A guarded mini quadcopter carries its battery on a roof plate, which also ties the four propeller guards together. Sizes in mm from the frame's centre, x toward the tail.

- Guard axes: (±32.1, ±38.3). Stay outside a radius of 28.7 round each, except at the screws and supports.
- M2 screws into the guards: (±44.5, ±11.3) and (±3.4, ±45.7). Into two tail posts: (44.3, ±6.2).
- The guards also support the plate, with spare screw bosses, at (±22.0, ±10.4) and (±6.4, ±23.5).
- Battery: 75 g, 30 wide, centred, on a 10 wide strap that crosses it in y.
- Crash load: 30 N down at the centre.
- A camera lens, 12 in diameter, tilts up to 40 degrees about a pivot at x = -36, 10.1 below the plate's underside. It must not touch.
- Antennas and bare boards are close by, so the plate may not conduct.
- Yearly need: 3,000.

The 30 N crash load decides the thickness. The inner supports are 44 mm apart along x. With the load at mid-span, the weakest section lies 8 mm from the centre, where windows leave about 13.5 mm of sheet between the lines of the two strap slots. I leave the sheet outside them out of the sum: 15 N x 14 mm over 13.5 x 1²/6 gives about 93 MPa. Woven glass-epoxy takes over 300 MPa, so 1 mm serves, and it neither conducts nor shields antennas. I drill and rout it.

Two strap slots start 17.6 mm from the centre line. That leaves 35 mm for a 30 mm pack, and each slot narrows outward from nearly 15 to about 11 mm for the strap.

At full tilt the lens cuts the plate's underside in a long ellipse. A right-angled V notch in the nose, rounded at its bottom, clears it by about 0.4 mm.

Ears of 2.3 mm radius surround the screws, and further windows take out mass. Five 2 mm holes are left for accessories.

The model, in build123d:

```python
"""Top plate."""

from math import cos, radians, sin
from build123d import *

def polar(radius, angle):
    return radius * cos(radians(angle)), radius * sin(radians(angle))


WHEELBASE = 100
DIAGONAL = 50  # degrees from the x axis
CAGE_ANGLES = (DIAGONAL, 180 - DIAGONAL, 180 + DIAGONAL, -DIAGONAL)
ROTORS = [polar(WHEELBASE / 2, angle) for angle in CAGE_ANGLES]
CARBON = 1  # the sheet's thickness; despite the name it is glass-epoxy, as carbon conducts
CLEAR = 2.2
BOSS_R = 29.7
LUG_ANGLE, SPARE_ANGLE = 115.5, 160  # the screwed pair of bosses and the spare pair


def boss_place(angle):
    """Where a boss of the first guard lies in the frame."""
    x, y = polar(BOSS_R, DIAGONAL + angle)
    return ROTORS[0][0] + x, ROTORS[0][1] + y


def both_sides(*points):
    return [(x, side * y) for x, y in points for side in (1, -1)]


def all_round(*points):
    return [(end * x, y) for x, y in both_sides(*points) for end in (1, -1)]


def symmetric(half):
    """Closes half an outline with its mirror image about the x axis."""
    return half + [(x, -y, *radius) for x, y, *radius in reversed(half) if y]


WIDE_LUG, NARROW_LUG = boss_place(-LUG_ANGLE), boss_place(LUG_ANGLE)
LUGS = all_round(WIDE_LUG, NARROW_LUG)
SPARE_LUGS = all_round(boss_place(SPARE_ANGLE), boss_place(-SPARE_ANGLE))
EDGE_R, EAR_R, CORNER = 28.8, 2.3, 0.8
HORN_END = 46.3
TAIL_POST = (44.3, 6.2)
NOTCH_APEX, NOTCH_R, TOP_REAR = -36.2, 2, 43  # the notch clears the lens at full tilt
ACCESSORY_D = 2
ACCESSORY_HOLES = [(39.3, 0), *both_sides((36.2, 5.2), (0, 41))]
NOSE_WINDOW = symmetric([(-14.7, 8.5, CORNER), (-21.5, 8.5, 4), (-24.2, 0, 11)])
NOSE_VENT = symmetric([(-26.7, 3, CORNER), (-31, 0, CORNER)])
REAR_WINDOW = symmetric([(7.9, 4.9, CORNER), (15.8, 8.7, 5), (28.2, 6, 2), (34.8, 0, CORNER)])
SIDE_WINDOWS = [
    [(-37, 6.4, CORNER), (-33.2, 1.8, CORNER), (-29.4, 6.4, CORNER)],
    [(-11.7, 7, CORNER), (-4.4, 3.7, CORNER), (-7.9, 16, CORNER), (-11.7, 13.6, CORNER)],
    [(6.5, 9.4, CORNER), (13.2, 12.4, CORNER), (7.9, 16.6, CORNER)],
    [(-1.1, 6.6, CORNER), (1.1, 6.6, CORNER), (3, 13.4, CORNER), (-3, 13.4, CORNER)],
    [(-8, 17.6, CORNER), (8, 17.6, CORNER), (5.6, 21.3, CORNER), (-5.6, 21.3, CORNER)],  # battery strap
    [(-3.3, 24.9, CORNER), (3.3, 24.9, CORNER), (0, 33, CORNER)],
]


def outline(corners, plane=Plane.XY):
    """A polygon whose corners (x, y, radius) are rounded."""
    with BuildSketch(plane) as sketch:
        Polygon(*[corner[:2] for corner in corners], align=None)
        for x, y, *radius in corners:
            if radius:
                fillet(sketch.vertices().sort_by_distance((x, y, 0))[0], radius[0])
    face = sketch.sketch.face()
    return Sketch([face if face.normal_at().dot(plane.z_dir) > 0 else -face])


def flipped(corners):
    return [(x, -y, *radius) for x, y, *radius in reversed(corners)]


def plate_blank(nose, tail, post):
    """The plate without its windows: four horns between the guards, with an ear round each screw hole."""
    (wide_x, wide_y), (narrow_x, narrow_y) = WIDE_LUG, NARROW_LUG
    holes = LUGS + SPARE_LUGS + both_sides(post)
    with BuildSketch() as blank:
        add(outline(symmetric([*tail, (wide_x, wide_y), (narrow_x, narrow_y), (narrow_x, HORN_END), (-narrow_x, HORN_END), (-narrow_x, narrow_y), (-wide_x, wide_y), *nose])))
        with Locations(ROTORS):
            Circle(EDGE_R, mode=Mode.SUBTRACT)
        with Locations(holes):
            Circle(EAR_R)
        # The router leaves every inside corner round
        offset(amount=CORNER)
        offset(amount=-CORNER)
        with Locations(holes):
            Circle(CLEAR / 2, mode=Mode.SUBTRACT)
    return blank.sketch


ear_x, ear_y = polar(EAR_R - 0.2, 225)
start = (ear_x - WIDE_LUG[0], ear_y + WIDE_LUG[1])
nose = [start, (NOTCH_APEX, 0, NOTCH_R)]
tail = [(TOP_REAR, TAIL_POST[1]), (TAIL_POST[0] + 1, TAIL_POST[1]), (TAIL_POST[0] + 1, WIDE_LUG[1])]
with BuildPart() as plate:
    with BuildSketch():
        add(plate_blank(nose, tail, TAIL_POST))
        for window in [NOSE_WINDOW, NOSE_VENT, REAR_WINDOW, *SIDE_WINDOWS, *map(flipped, SIDE_WINDOWS)]:
            add(outline(window), mode=Mode.SUBTRACT)
        with Locations(ACCESSORY_HOLES):
            Circle(ACCESSORY_D / 2, mode=Mode.SUBTRACT)
    extrude(amount=CARBON)

result = plate.part
```
